Drawer slides in our imaging cabinet are sold 12.7 mm thick and run well when fitted at 12.7 to 13.2 mm. The space for each, between the drawer's side and a painted steel support, is 14 mm on the drawing. After welding and coating expect anything from 13.2 to 15.2. We need packing that the fitter can choose to suit.

It goes between the support and the slide's fixed rail. That rail is 35 mm high and 250 mm long, with M4 screws 37, 133 and 229 mm from its front end. The support's flat face runs from 13 to 253 mm on the same scale. The packing should back the rail at all three screws and not show above or below it.

Water and ethanol may reach it. Two are fitted in each cabinet, 600 a year.

Sheet thickness is the working dimension, so the part is simply a flat strip, laser cut from stainless 304. Passivated and left bare, it stands the wiping; a paint layer would add to the thickness that the fitter has just chosen.

The usual strip is 1 mm: 14 − 1 = 13 mm, inside the slide's range. The same outline is also cut from 0.5, 1.5 and 2 mm sheet. These steps of 0.5 mm match the slide's own tolerance of 0.5, so every space from 13.2 to 15.2 mm has a strip that fits.

One long strip takes the place of three loose washers. It backs the rail between the screws, and the first screw holds it while the others go in. At 220 mm it runs 14 mm past the outer screws and stays 10 mm inside the support's ends. It is 30 mm high, so it hides behind the 35 mm rail. The three holes are 4.5 mm for M4, and the corners have 2 mm radii.

CAD program (CadQuery, mm):

```python
"""Slide shim. Also cut 0.5, 1.5 and 2 thick: the fitter takes the pair that leaves each slide 12.7 to 13.2 in the coated cabinet."""

import cadquery as cq

RAIL_L = 240
SHIM_W = 30
SHIM_T = 1
CABINET_HOLES = (37, 133, 229)
M4_CLEAR = 4.5


shim = (
    cq.Workplane("XY")
    .center(CABINET_HOLES[1], 0)
    .rect(RAIL_L - 20, SHIM_W)
    .extrude(SHIM_T)
    .edges("|Z")
    .fillet(2)
)
holes = (
    cq.Workplane("XY")
    .pushPoints([(x, 0) for x in CABINET_HOLES])
    .circle(M4_CLEAR / 2)
    .extrude(SHIM_T)
)

result = shim.cut(holes)
```
